Both pilots' control columns in a simulator must move as one, driven by a single force-feedback motor; one shaft per machine links them. Measured from the flight deck's centreline, the columns stand 520 mm to each side. They are 70 mm square steel box sections, and the shaft passes through them. The motor's 10 mm coupling flange ends 640 mm to port. A plain bearing lies between 589 and 614 mm to starboard, and can be bought to suit the shaft. The motor gives 400 N m continuously and 800 N m for moments, and the columns swing 12 degrees each way. At 400 N m, taken wholly by the starboard pilot, the columns may differ by no more than 1.5 degrees.

Stiffness in twist is what the pilots would feel, and a tube gives most of it for its weight. The 70 mm columns limit the diameter, since metal must remain round the hole. A 50 mm tube leaves 10 mm on each side.

With a 4 mm wall, 400 N m over the 1,040 mm between the columns twists it by 0.97 degrees, inside the 1.5 allowed. At the motor's 800 N m peak the shear stress is 65 MPa, which S355 carries easily.

It is sawn square to 1,280 mm and has no other features. The port end butts against the coupling flange and is welded there. The columns slide on and are welded in their places. The starboard end runs 26 mm past the bearing, so the bearing's full length is always used.

The model, in FreeCAD:

```python
"""Torque tube. x runs to starboard from its port end, which lies 640 mm to port of the flight deck's centreline."""

import FreeCAD as App
import Part
from FreeCAD import Vector


def tube_section(d, wall):
    return {"type": "tube", "d": d, "wall": wall}


TORQUE_TUBE = tube_section(50, 4)
TORQUE_HALF = 640
X = Vector(1, 0, 0)

section = TORQUE_TUBE
length = 2 * TORQUE_HALF

outside = Part.makeCylinder(section["d"] / 2, length, Vector(0, 0, 0), X)
bore = Part.makeCylinder(section["d"] / 2 - section["wall"], length, Vector(0, 0, 0), X)

result = outside.cut(bore)
Part.show(result)
```
